The inner stage of a forklift mast is hauled up by two chains at its foot, and carries a lift cylinder that stands on the same foot. Design the foot; 150 a year.

From the stage's centreline and the rear faces of its uprights:
- Uprights: rear faces from 126.6 to 177.4 mm out, each side.
- Chain anchors: M16 studs, 88 mm out and 60 mm behind; 10.4 kN up on each, or 17.7 kN if the forks jam.
- Cylinder: 88.9 mm base, 83 mm ahead, with a 31.2 mm port boss downward and M8 threads 26 mm each side. It presses with 34 kN, or 63 kN if the forks jam.
- Hose block on top, 51 mm behind: M8 screws 55 mm each side, and a 36 mm passage for its tube.
- Room: 180 mm each side. Behind, 85 mm within 115 mm of the centreline, and 52 mm beyond 135 mm. Ahead, 98 mm each side, beyond which the fork carriage comes down.
- Gussets may stand on it.

The cylinder pushes down ahead of the uprights' rear faces, where the foot is welded on, while the chains pull up behind them, so the foot is mostly twisted. One solid plate handles that better than a built-up box with welds in the worst places. It is flame-cut from 50.8 mm S355.

The twist is 34 x 0.083 + 20.8 x 0.060 = 4.1 kN m, half to each side. The arms beside the uprights are 46 mm deep, all that the room behind allows with 6 mm of clearance. At 46 x 50.8 mm their shear stress is about 90 MPa. In a jam the twist is 63 x 0.083 + 35.4 x 0.060 = 7.4 kN m and the stress about 160 MPa; S355 this thick yields in shear at 193 MPa. That settles the thickness. The plate is 342.8 mm wide, so gussets can stand in line with the uprights.

A tongue 96 mm wide carries the cylinder. At its root a jam at 63 kN gives 63,000 x 50 / 41,300 mm³ = 76 MPa. Its inner corners are rounded by 30 mm.

The anchor, port and screw holes are drilled in a jig, and the hose block's M8 threads are tapped 16 mm deep.

CAD program (build123d, mm):

```python
"""Inner foot. The free lift's cylinder presses on its tongue and the main chains pull at its rear. It is as wide as the stage, and gussets take that twist into the uprights.
The uprights' rear faces lie at y = 842, +y points ahead, and the foot's underside lies on z = 0."""

from build123d import *

T51 = 50.8
PITCH = {3: 0.5, 4: 0.7, 5: 0.8, 6: 1, 8: 1.25, 10: 1.5, 12: 1.75, 16: 2, 20: 2.5}
CLEAR = {3: 3.4, 4: 4.5, 5: 5.5, 6: 6.6, 8: 9, 10: 11, 12: 13.5, 16: 17.5, 20: 21}
SIDES = (1, -1)  # near, far
MAST_X, MAST_Y, RAIL, STAGGER, RUN = 285, 800, (165.1, 50.8, 19.05), 21, 3
STAGE_X = [MAST_X - k * (RAIL[1] + RUN) for k in range(4)]  # backs of the outer, middle and inner uprights, and of the carriage's plates
STAGE_Y = [MAST_Y + k * STAGGER for k in range(3)]
PASS_Y = 790
FREE_RAM_Y = 925
PORT_HOLE = 32
BASE_SCREWS = ((0, -26), (0, 26))
CHAIN_Y = 782
SHEAVE_X = 175
SHEAVE_R = 87
PULLEY_AT = (718, 3272)
PULLEY_R = 73
FOOT_BLOCK_AT = (0, PULLEY_AT[0] + PULLEY_R)
BLOCK_SCREWS = ((-55, 0), (55, 0))
FOOT_HOLE = 36


def shape(plane, *points):
    """A face through (u, v) corners; a third number rounds that corner."""
    with BuildSketch() as sketch:
        Polygon(*(p[:2] for p in points), align=None)
        for u, v, radius in (p for p in points if len(p) > 2):
            fillet(sketch.vertices().sort_by_distance((u, v, 0))[0], radius)
    face = sketch.sketch.face()
    return plane * (face if face.normal_at().Z > 0 else -face)


def both_ways(*points):
    """A whole outline from its right half."""
    return [*points, *((-p[0], *p[1:]) for p in reversed(points))]


def about(at, spots):
    return [(at[0] + u, at[1] + v) for u, v in spots]


def flat(plane, t, points, mode=Mode.ADD):
    extrude(shape(plane, *points), t, mode=mode)


def rod(d, z0, z1, spots=((0, 0),), plane=Plane.XY, mode=Mode.ADD):
    with Locations(plane.offset((z0 + z1) / 2)), Locations(*spots):
        Cylinder(d / 2, z1 - z0, mode=mode)


def drill(plane, d, spots=((0, 0),), depth=60):
    rod(d, -depth, depth, spots, plane, Mode.SUBTRACT)


def tap(plane, d, spots, depth):
    """Blind tapped holes, drilled three pitches deeper than the thread."""
    core, deep = round(d - PITCH[d] + 0.001, 1) / 2, depth + 3 * PITCH[d]
    hole = Solid.revolve(shape(Plane.XZ, (0, 0), (d / 2, 0), (d / 2, -depth), (core, -depth), (core, -deep), (0, -deep - 0.6 * core)), 360, Axis.Z)
    with Locations(plane), Locations(*spots):
        add(hole, mode=Mode.SUBTRACT)


def ram_seat(at, screws):
    """The holes for a lift cylinder's port and its two screws."""
    drill(Plane.XY, PORT_HOLE, [at])
    drill(Plane.XY, CLEAR[8], about(at, screws))


y, half = STAGE_Y[2], STAGE_X[2] - 6
with BuildPart() as p:
    flat(Plane.XY, T51, both_ways((110, 762, 12), (128, PASS_Y + 6, 20), (half, PASS_Y + 6, 6), (half, y), (90, y, 15), (48, 875, 30), (48, FREE_RAM_Y + 46, 35)))
    drill(Plane.XY, CLEAR[16], [(side * (SHEAVE_X - SHEAVE_R), CHAIN_Y) for side in SIDES])
    ram_seat((0, FREE_RAM_Y), [spot[::-1] for spot in BASE_SCREWS])
    drill(Plane.XY, FOOT_HOLE, [FOOT_BLOCK_AT])
    tap(Plane.XY.offset(T51), 8, about(FOOT_BLOCK_AT, BLOCK_SCREWS), 16)

result = p.part
```
